An annular piston closes the disc brake behind each spindle. Measure forward from the cylinder's floor, on which it rests when released.

The cylinder is 122 across, round a hub of 69.85. Oil at up to 34 bar enters through a recess in the outer wall, from the floor to 3. The brake's first plate lies at 17.87; press it only between 99 and 109 across. The piston needs 0.2 of free travel, then 0.6 to close the brake.

Eighteen return springs, 10 across, stand on an 87.5 circle on a fixed seat. The seat is 98 across and fills 13.8 to 17.3. The springs must be 11.8 long at rest, when they push with 2.3 kN together, and 11.0 when clamped, with 3.25 kN. O-rings 117 x 2.5 and 70 x 2.5 are to seal it.

Oil force is 3.4 x 7,841 = 26.7 kN. We make 160 a year.

Depth is scarce, so the springs sit inside the piston. It is turned from 42CrMo4 tube, with both sliding diameters and their grooves in one chucking. The spring pockets are then end-milled to flat floors, since the point of a 10.5 drill is 3.2 long and would break through the 2 of steel under them; the nose is ground flat.

- **Length:** 17.67, which leaves the 0.2 of free travel.
- **Nose:** a ring from 99 to 109, standing 1 proud, so it touches the plate only there. Net of the springs, 23.4 kN on 1,634 mm² is 14 MPa.
- **Front recess:** 99 across and 5.17 deep, round the fixed seat. The 1.3 between them covers the 0.8 stroke.
- **Spring pockets:** eighteen, 10.5 across and 10.5 deep, which gives the springs their 11.8.
- **Rear boss:** 102 across and 1.5 high. It leaves 2 of steel under the pockets, where 0.5 would remain without it, and keeps a space open for oil round it.
- **Seals:** the grooves begin 4.2 from the floor, clear of the oil recess.
- **Fit:** 121.85 outside and 70 inside, so 0.15 of play on each diameter.

The part in build123d (millimetres):

```python
"""Piston. z runs from its nose back to the cylinder's floor; names in _Y count backward from the front face of the housing that holds the cylinder."""

from build123d import *

BELOW = (Align.CENTER, Align.CENTER, Align.MAX)
EDGE = 0.5
REAR_BEARING = (55, 90, 18)
OUTER_ORING = (117, 2.5)
GROOVES = {1: (0.8, 1.5), 1.5: (1.15, 2), 2: (1.6, 2.7), 2.5: (2, 3)}  # room for an O-ring in a bore, by its cord: depth and width
TAIL_Y = 76
REAR_Y = TAIL_Y + REAR_BEARING[2]  # floor of the housing's rear counterbore
CARRIER_T = 4
DISC_D, FRICTION_BORE, DISC_T, SHIM_T = 109, 99, 0.61, 0.91
PACK_T = 2 * DISC_T + SHIM_T
PACK_Y = REAR_Y + CARRIER_T
PLATE_Y = PACK_Y + PACK_T
PISTON_D, PISTON_BORE, PISTON_PLAY, PISTON_GAP = 122, 70, 0.15, 0.2
NOSE_H, PISTON_BOSS_D = 1, 102
PISTON_Y, PISTON_FACE_Y, PISTON_GROOVE_Y, CYLINDER_END_Y, OIL_ROOM = PLATE_Y + PISTON_GAP, 105.5, 110.8, 118, 1.5
SPRINGS = 18
SPRING_PCD = 87.5
SPRING_L = 11.8
SPRING_Y, SPRING_POCKET_D = 104.2, 10.5


def round_about(diameter, angles, z=0):
    """Places on a bolt circle."""
    return [Rot(0, 0, a) * Pos(diameter / 2, 0, z) for a in angles]


def spaced(count, start=0):
    return [start + 360 * k / count for k in range(count)]


FLIP = Rot(180, 0, 0)


def outline(points, plane=Plane.XY, radius=0):
    """A closed sketch of straight lines."""
    with BuildSketch(plane) as sketch:
        with BuildLine():
            Polyline(*points, close=True)
        make_face()
        if radius:
            fillet(sketch.vertices(), radius)
    return sketch.sketch


def stepped(start, outside, inside=(), zero=0):
    """Half the section of a turned piece that begins at start: each step is (diameter, where it ends)."""

    def side(steps):
        begins = [start] + [end for _, end in steps]
        return [(d / 2, z - zero) for (d, end), begin in zip(steps, begins) for z in (begin, end)]

    return outline(side(outside) + side(inside or [(0, outside[-1][1])])[::-1], Plane.XZ)


def rims(part, *circles):
    """The round edges about the z axis with these (diameter, z)."""
    return [e for e in part.edges().filter_by(GeomType.CIRCLE) if any(abs(e.radius - d / 2) < 1e-3 and (e.arc_center - Vector(0, 0, z)).length < 1e-3 for d, z in circles)]


def drill(places, diameter, depth):
    with Locations(*places):
        Cylinder(diameter / 2, depth, align=BELOW, mode=Mode.SUBTRACT)


def o_ring_groove(bore, ring, start):
    """The groove of an O-ring that seals in a bore, as (diameter, start, end)."""
    depth, width = GROOVES[ring[1]]
    return bore - 2 * depth, start, start + width


def grooved(diameter, groove, end):
    """The steps of a diameter with a groove in it."""
    floor, start, stop = groove
    return [(diameter, start), (floor, stop), (diameter, end)]


def flipped(places):
    return [place * FLIP for place in places]


PISTON_FACE, PISTON_BACK, PISTON_L = (y - PISTON_Y for y in (PISTON_FACE_Y, CYLINDER_END_Y - OIL_ROOM, CYLINDER_END_Y))
OUTER_GROOVE = o_ring_groove(PISTON_D, OUTER_ORING, PISTON_GROOVE_Y - PISTON_Y)
INNER_GROOVE = (PISTON_BORE + PISTON_D - OUTER_GROOVE[0], *OUTER_GROOVE[1:])
SPRING_POCKETS = (flipped(round_about(SPRING_PCD, spaced(SPRINGS), PISTON_FACE)), SPRING_POCKET_D, SPRING_Y + SPRING_L - PISTON_FACE_Y)

outer_d = PISTON_D - PISTON_PLAY
outside = [(DISC_D, NOSE_H), *grooved(outer_d, OUTER_GROOVE, PISTON_BACK), (PISTON_BOSS_D, PISTON_L)]
with BuildPart() as piston:
    revolve(stepped(0, outside, [(FRICTION_BORE, PISTON_FACE), *grooved(PISTON_BORE, INNER_GROOVE, PISTON_L)]), Axis.Z)
    chamfer(rims(piston, (outer_d, PISTON_BACK), (PISTON_BORE, PISTON_L)), EDGE)
    drill(*SPRING_POCKETS)

result = piston.part
```
